- Mounts a gearbox on the side of a moving mast column, where it turns the carriage belt's pulley.
- Datum: the pulley's axis, on the column's flat side.
- Column: Ø28 hole on the axis, and M6 threads through its 10 mm wall at 20 mm either side and 47 mm above and below.
- Gearbox: Ø80 body, widening to 82 mm square further out; pilot Ø60 × 3, four M6 threads on Ø70 at 45°, shaft Ø20 with a 6 mm key that stands 2.5 mm proud. A limit switch 44 mm wide sits on top of the square.
- A guide rail's edge runs 42.5 mm to one side. A guide block comes within 64 mm below, and a cable bush's collar within 56.5 mm. The column ends 56 mm above the axis, under a cap that overhangs this side by 4 mm.
- Peak torque is 137 N·m. The belt then pulls the shaft down with at least 3000 N; a bearing on the column's far side takes about half. Gearbox and motor weigh about 6 kg and overhang sideways.
- The gearbox must come off the column together with this part.
- 100 per year, indoors in paint mist.

The gearbox's screws have to enter from the column's side, so they must vanish into the plate's back. Four countersunk M6 do this, and the plate still lies flat on the column.

It is 12 mm thick. The pilot recess takes 3.5 mm from one face and the countersinks about 3.4 mm from the other. Only the countersinks' shallow rims overlap the pilot in plan, and 6.8 mm of metal is left there.

The outline is 80 × 110 mm: 2.5 mm clear of the rail, 9 mm clear of the guide block and 1.5 mm clear of the cable bush. Its top edge lies 1 mm under the column's cap, because the screws' play of 0.3 mm can lift the plate. At 112 mm it would have no gap there, and could hold the cap off the column. The four screws into the column lie outside the gearbox's 82 mm square, so a key reaches them with the gearbox on. The limit switch stands in front of the upper two, 70 mm out from the plate, so these need the short arm of a bent key. At 137 N·m the four are 51 mm from the axis and carry 670 N each. Half the belt's pull adds 375 N downward to each, which brings the worst to about 890 N. An M6 tightened to 9 kN holds 1350 N by friction, at a coefficient of 0.15.

6061 plate is light on a part that rides with the column. The blank is laser-cut and the holes drilled in a jig. Only the pilot, which centres the shaft, is bored on the mill. A Ø27 hole clears the shaft and its key.

CAD program (FreeCAD, mm):

```python
"""Motor plate."""

import math
import FreeCAD as App
import Part
from FreeCAD import Vector

HEAD_PLATE_W = 80
HEAD_PLATE_H = 110  # leaves 1 mm under the column's cap
HEAD_PLATE_T = 12
HEAD_PILOT = 60
HEAD_PILOT_DEPTH = 3.5
HEAD_PCD = 70
CLEARANCE = {3: 3.4, 4: 4.5, 5: 5.5, 6: 6.6, 8: 9, 12: 13.5}


def around(centre, size):
    return (centre - size / 2, centre + size / 2)


def polar(r, angle):
    return (r * math.cos(math.radians(angle)), r * math.sin(math.radians(angle)))


def bolt_circle(d, count, start=0):
    return [polar(d / 2, start + 360 * k / count) for k in range(count)]


def grid(first, second):
    return [(a, b) for a in first for b in second]


HEAD_PLATE_SCREWS = grid(around(0, 40), around(0, 94))


def head_plate(seat_d, seat_depth):
    """Origin on the pulley's axis, y upward, the seat toward +z."""
    t = HEAD_PLATE_T
    plate = Part.makeBox(HEAD_PLATE_W, HEAD_PLATE_H, t, Vector(-HEAD_PLATE_W / 2, -HEAD_PLATE_H / 2, 0))
    corners = [e for e in plate.Edges if e.BoundBox.ZLength > t / 2]
    plate = plate.makeFillet(6, corners)
    holes = [
        Part.makeCylinder(27 / 2, t),
        Part.makeCylinder(seat_d / 2, seat_depth, Vector(0, 0, t - seat_depth)),
    ]
    holes += [Part.makeCylinder(CLEARANCE[6] / 2, t, Vector(x, y, 0)) for x, y in HEAD_PLATE_SCREWS]
    for hole in holes:
        plate = plate.cut(hole)
    return plate


def countersink(shape, points, m, depth):
    """Countersunk clearance holes, their heads in the face at z = 0."""
    r, head_r = CLEARANCE[m] / 2, 1.12 * m
    for x, y in points:
        shape = shape.cut(Part.makeCylinder(r, depth, Vector(x, y, 0)))
        shape = shape.cut(Part.makeCone(head_r, r, head_r - r, Vector(x, y, 0)))
    return shape


part = head_plate(HEAD_PILOT, HEAD_PILOT_DEPTH)
part = countersink(part, bolt_circle(HEAD_PCD, 4, 45), 6, HEAD_PLATE_T)

result = part.removeSplitter()
Part.show(result)
```
